- Job: the body of an adapter that closes a flask and carries a thermometer through a screw gland on its top.
- Datum: the plane where the flask's glass socket is 29.2 mm wide. The socket tapers 1:10 on diameter for 32 mm below it.
- A joint clip needs a body of about 27 mm just above the datum.
- The gland's cap has a GL 14 thread, 14 × 2.5 mm, right hand. Above its thread it narrows to 12.4 mm.
- A flat seal, 12.6 mm across with a mouth of 7.5 mm, is pressed on the body's top end, level with the start of that narrowing. The cap must have travel to spare.
- Top end: no more than 54 mm above the datum.
- Stems up to 6.5 mm pass through freely.
- Full vacuum, -45 to 180 °C, vapour, steam at 121 °C, acetone and ethanol. Condensate drains down.
- 5,000 a year.

The socket is glass and works at up to 180 °C, so the body is borosilicate glass 3.3, which grows with it. Tube is tooled in the flame on a glass lathe and annealed, and the cone is then ground.

The cone matches the socket: 29.2 to 26.0 mm over 32 mm, with a 1 mm eased edge below. Above the datum the body steps down to about 27 mm for the clip, then runs through a shoulder and dome into a 12 mm neck. Its 9 mm bore clears a 6.5 mm stem by 1.25 mm a side. No ledge holds condensate.

Walls stay near 2 mm, and 1.5 mm in the neck, so that they heat evenly. Vacuum puts only 0.1 × 13.5 / 2 = 0.7 N/mm² in the shoulder.

The thread is 8 mm long, or 3.2 turns. It stops 2 mm below the rim, so the cap's narrowing doesn't meet it before the seal is tight. The rim keeps a 0.9 mm flat between rounded edges for the seal.

CAD program (FreeCAD, mm):

```python
"""Glass body, rim up. Z = 0 is the cone's lower tip; the brief's datum is at Z = 33."""

import math

import FreeCAD as App
import Part
from FreeCAD import Vector

CONE_D, CONE_L, TAPER = 29.2, 32, 1 / 10  # ground cone NS 29/32, ISO 383
TIP_H, TIP_R = 1, 0.9  # fire-polished edge under the ground zone
STEP_D, STEP_Z, STEP_R = 27, 36, 8  # the step that a joint clip catches
DOME_D, DOME_Z, DOME_R = 25, 50, 11
NECK_D, NECK_Z, NECK_R = 12, 55.5, 1.5
WALL, NECK_WALL = 2, 1.5
THREAD_D, PITCH = 14, 2.5  # GL 14, DIN 168, on neck and cap
THREAD_L, RUN_OUT = 8, 1
NOSE_H, RIM_R = 2, 0.3  # the neck runs on above the thread and ends in the sealing rim
CAP_Z, CAP_H = 65, 17
ROOF = 2
SEAL_H = 4
TIGHT = 90
CONE_TOP = TIP_H + CONE_L
TIP_D = CONE_D - TAPER * CONE_L
CEILING = CAP_H - ROOF
SQUEEZE = PITCH * TIGHT / 360
RIM_Z = CAP_Z + CEILING - SEAL_H + SQUEEZE
THREAD_TOP = RIM_Z - NOSE_H
THREAD_Z = THREAD_TOP - THREAD_L


def section(corners):
    """A half section in the XZ plane through corners (r, z, radius), each rounded by its radius."""
    points = [Vector(r, 0, z) for r, z, _ in corners]
    bends = []  # per corner: the corner itself, or start, middle and end of its arc
    for i, (_, _, radius) in enumerate(corners):
        corner = points[i]
        if not radius:
            bends.append([corner])
            continue
        back = (points[i - 1] - corner).normalize()
        ahead = (points[(i + 1) % len(points)] - corner).normalize()
        half_angle = back.getAngle(ahead) / 2
        reach = radius / math.tan(half_angle)
        depth = radius / math.sin(half_angle) - radius
        middle = corner + (back + ahead).normalize() * depth
        bends.append([corner + back * reach, middle, corner + ahead * reach])

    edges = []
    for i, bend in enumerate(bends):
        edges.append(Part.LineSegment(bends[i - 1][-1], bend[0]).toShape())
        if len(bend) == 3:
            edges.append(Part.Arc(*bend).toShape())
    return Part.Face(Part.Wire(edges))


def body_outside(stock=0):
    """Corners of the glass from tip to rim, with grinding stock on the cone."""
    return [
        ((TIP_D - TAPER * TIP_H) / 2 + stock, 0, TIP_R),
        (CONE_D / 2 + stock, CONE_TOP, 0),
        (STEP_D / 2, STEP_Z, STEP_R),
        (DOME_D / 2, DOME_Z, DOME_R),
        (NECK_D / 2, NECK_Z, NECK_R),
        (NECK_D / 2, THREAD_Z - RUN_OUT, NECK_R),
        (THREAD_D / 2, THREAD_Z, 0),
        (THREAD_D / 2, THREAD_TOP, 0),
        (NECK_D / 2, THREAD_TOP + RUN_OUT, NECK_R),
        (NECK_D / 2, RIM_Z, RIM_R),
    ]


def body_inside():
    """Corners of the bore from tip to rim."""
    return [
        (TIP_D / 2 - WALL, 0, TIP_R),
        (CONE_D / 2 - WALL, CONE_TOP, STEP_R - WALL),
        (STEP_D / 2 - WALL, STEP_Z, STEP_R + WALL),
        (DOME_D / 2 - WALL, DOME_Z - WALL / 2, DOME_R - WALL),
        (NECK_D / 2 - NECK_WALL, NECK_Z - NECK_WALL, NECK_R + NECK_WALL),
        (NECK_D / 2 - NECK_WALL, RIM_Z, RIM_R),
    ]


profile = section(body_outside() + body_inside()[::-1])
body = profile.revolve(Vector(0, 0, 0), Vector(0, 0, 1), 360)

result = body
Part.show(result)
```
